Dust and grass must stay out of the drone's nose, where the sensor sits. The nose hatch closes on a horseshoe-shaped sill, and we need the seal between them.

Datum: the tip of the sill, on the centreline. The hatch sill's outer edge lies 28 mm aside at 22 mm aft, 58 at 77, 77 at 126, 116 at 286 and 132 at 534, where the sill ends. Both sills are level for the first 126 mm and then climb aft at 8.5 degrees. Each has about 10 mm of width to offer. Shut, they stand 2 mm apart.

The hatch slides its last 14 mm aft, so it rubs along the level part. It is held by a light latch and two small screws, and should close by hand. Outdoors, -10 to 40 °C, dry. 100 a year.

Closing by hand rules out a stiff seal, and the 2 mm gap sets its height. I use soft foam 3 mm thick, squeezed by a third when the hatch is shut. That 1 mm of squeeze allows for some waviness in the sills and still lets the hatch slide along the foam.

At the nose, though, the hatch slides across the foam. Set down 14 mm forward, the hatch sill has its inner edge 6 mm ahead of the strip there, and then runs into the top 1 mm of it. A square edge can catch and peel the strip off. So I ask the hatch sill's designer for a 1.5 mm chamfer on its lower inner edge, all along the level part, to ride up on the foam. It begins 0.5 mm above the foam's top, and still leaves 2.5 mm of flat sill inside the strip. The seal is glued in only once the hatch sill has this chamfer.

The strip is 4 mm wide and lies 2 to 6 mm inside the hatch sill's edge. Squeezed foam then stays off the skin outside, and about 4 mm of sill remains inside it.

It is one horseshoe, laser-cut from flat sheet, so there is no joint at the nose, where the air strikes. Foam this thin follows the 8.5 degree climb when it is laid on the sill, so it needs no forming. It is glued to the lower sill, where it stays put when the hatch is off.

CAD program (CadQuery, mm):

```python
"""Hatch seal, as it lies on the sill before the hatch squeezes it.

x runs across, y aft and z up. The sill's tip lies at y = -886, and z = 0 lies midway between the level parts of the two sills.
"""

import math
from functools import cache
import cadquery as cq

SEAM_X = 450
BOND = 0.18  # glue line between two half shells
GLUE = 0.15  # glue line between a skin and what lies in it
RIB = 3
PANEL, ROOT_CHORD, TIP_CHORD = 1290, 330, 180
HINGE_Y = 148
HINGE_SHARE = 0.75
UPPER, UPPER_CREST, LOWER, LOWER_CREST = 0.084, 0.33, 0.04, 0.25  # aerofoil, in shares of the chord
POD = [
    (0, -895, 545, 148, -330, 169, -160),
    (28, -868, 535, 146, -330, 169, -160),
    (58, -815, 480, 133, -315, 156, -165),
    (91, -725, 380, 112, -285, 133, -170),
    (120, -610, 290, 88, -240, 104, -170),
    (139, -490, 252, 66, -185, 74, -170),
    (154, -385, 238, 54, -130, 46, -165),
    (191, -290, 233, 43, -85, 29, -140),
    (266, -210, 231, 35, -45, 20, -98),
    (358, -149, 231, 30, -16, 15.5, -55)]
HATCH_Y, HATCH_GAP = -350, 0.5
CHEEK_Y, CHEEK_SLOPE = -760, 8.5  # from here aft the nose hatch's seam climbs, at this angle
SILL_W, SILL_GAP, SILL_R = 10, 1, 40
SEAL_W, SEAL_T = 4, 3  # foam, squeezed by a third when the hatch is shut
PROBE_Y = -950
SILL_END = HATCH_Y - HATCH_GAP


def wing_row(x):
    chord = ROOT_CHORD + (TIP_CHORD - ROOT_CHORD) * x / PANEL
    lead = HINGE_Y - HINGE_SHARE * chord
    return x, lead, lead + chord, UPPER * chord, lead + UPPER_CREST * chord, LOWER * chord, lead + LOWER_CREST * chord


def faired(rows, u, mirrored=False):
    """The row at u on the cubic B-spline that the rows control, as a batten would fair them."""
    k = max(min(int(u), len(rows) - 2), 0)
    t = u - k
    beyond = lambda a, b: [2 * q - p for p, q in zip(a, b)]
    before = rows[k - 1] if k else (-rows[1][0], *rows[1][1:]) if mirrored else beyond(rows[1], rows[0])
    after = rows[k + 2] if k + 2 < len(rows) else beyond(*rows[-2:])
    weights = ((1 - t) ** 3, 3 * t ** 3 - 6 * t * t + 4, -3 * t ** 3 + 3 * t * t + 3 * t + 1, t ** 3)
    return [sum(w * v for w, v in zip(weights, column)) / 6 for column in zip(before, rows[k], rows[k + 1], after)]


def pod_station(u):
    """The pod's section at u, which runs from -len(POD) at the left seam to len(POD) at the right one."""
    x, *rest = faired([*POD, (SEAM_X, *wing_row(0)[1:])], abs(u), mirrored=True)
    return math.copysign(x, u), *rest


def where(inside, low, high):
    """The last value from low toward high at which inside() holds."""
    for _ in range(36):
        middle = (low + high) / 2
        low, high = (middle, high) if inside(middle) else (low, middle)
    return low


@cache
def pod_row(x):
    return pod_station(math.copysign(where(lambda u: pod_station(u)[0] < abs(x), 0, len(POD) + 1), x))


def rise(row, y, side):
    """How far the skin's inside stands off the chord plane, above (side 1) or below (side -1)."""
    height, crest = row[3:5] if side > 0 else row[5:7]
    v, c = ((q - row[1]) / (row[2] - row[1]) for q in (y, crest))
    return BOND / 2 + (height * (v / c) ** 0.5 * ((1 - v) / (1 - c)) ** (0.5 * (1 - c) / c) if 0 < v < 1 else 0)


def curve(points):
    return cq.Edge.makeSpline([cq.Vector(*p) for p in points], parameters=list(range(len(points))))


def beam(y, thickness, z):
    """Half the pod's inner width at height z."""
    side = 1 if z > 0 else -1
    return where(lambda x: min(rise(pod_row(x), q, side) for q in (y - thickness, y)) > abs(z), 0, SEAM_X)


def seam_z(y):
    """The height of the nose hatch's seam."""
    return max(0, y - CHEEK_Y) * math.tan(math.radians(CHEEK_SLOPE))


SILL_Z = SILL_GAP + RIB


def other_side(run):
    return [(-x, z) for x, z in run[::-1]]


@cache
def sill_edge(low, high):
    """In plan, the curve within which a layer from low to high above the hatch's seam fits in the skins."""
    tip = where(lambda y: min(rise(pod_row(0), y, side) for side in (1, -1)) < SILL_Z, POD[0][1], CHEEK_Y)
    ys = [tip + (HATCH_Y + SILL_W - tip) * (1 - math.cos(math.pi * k / 40)) for k in range(1, 21)]
    right = [(min(beam(y, 0, seam_z(y) + up) for up in (low, high)), y) for y in ys]
    return curve([*other_side(right), (0, tip), *right])


SILL_LAYERS = {"sill": (-SILL_Z, -SILL_GAP), "seal": (-SILL_GAP, SEAL_T - SILL_GAP), "hatch sill": (SILL_GAP, SILL_Z)}
SILL_RUN = (SILL_END - CHEEK_Y) / math.cos(math.radians(CHEEK_SLOPE)) - 1  # along the slope


def sill_lines(layer):
    """In plan, a layer's outer and inner edge. The skin leans inward, so the lower sill reaches in as far as the hatch's."""
    def run(of, off):
        edge = sill_edge(*SILL_LAYERS[of])
        return [edge.positionAt(t) + edge.tangentAt(t).cross(cq.Vector(0, 0, -off)) for t in (0.5 + 0.2 * k / 24 + 0.3 * (k / 24) ** 3 for k in range(-24, 25))]

    outer, inner = (SILL_GAP + 1, SILL_GAP + 1 + SEAL_W) if layer == "seal" else (GLUE, SILL_W)
    return run("sill" if layer == "sill" else "hatch sill", outer), run("hatch sill", inner)[::-1]


def sill_bend(up, share):
    """(y, z) at a share of the bend where the sill turns upward, at a height above the seam."""
    slope = math.radians(CHEEK_SLOPE)
    y = CHEEK_Y - SILL_R * math.tan(slope / 2)
    return y + (SILL_R - up) * math.sin(share * slope), SILL_R - (SILL_R - up) * math.cos(share * slope)


def sill_tail(up):
    """(y, z) at the aft end of the slope, at a height above the seam."""
    slope = math.radians(CHEEK_SLOPE)
    return CHEEK_Y + SILL_RUN * math.cos(slope) - up * math.sin(slope), SILL_RUN * math.sin(slope) + up * math.cos(slope)


layer = "seal"

low, high = SILL_LAYERS[layer]
outer, inner = sill_lines(layer)

# in plan
outline = (
    cq.Workplane("XY")
    .spline(outer, parameters=list(range(len(outer))))
    .lineTo(inner[0].x, inner[0].y)
    .spline(inner[1:], parameters=list(range(len(inner))), includeCurrent=True)
    .close()
    .extrude(SEAM_X, both=True)
)

# the side view of the bent strip
horseshoe = (
    cq.Workplane("YZ")
    .moveTo(PROBE_Y, low)
    .lineTo(*sill_bend(low, 0))
    .threePointArc(sill_bend(low, 0.5), sill_bend(low, 1))
    .lineTo(*sill_tail(low))
    .lineTo(*sill_tail(high))
    .lineTo(*sill_bend(high, 1))
    .threePointArc(sill_bend(high, 0.5), sill_bend(high, 0))
    .lineTo(PROBE_Y, high)
    .close()
    .extrude(SEAM_X, both=True)
    .intersect(outline)
)

result = horseshoe
```
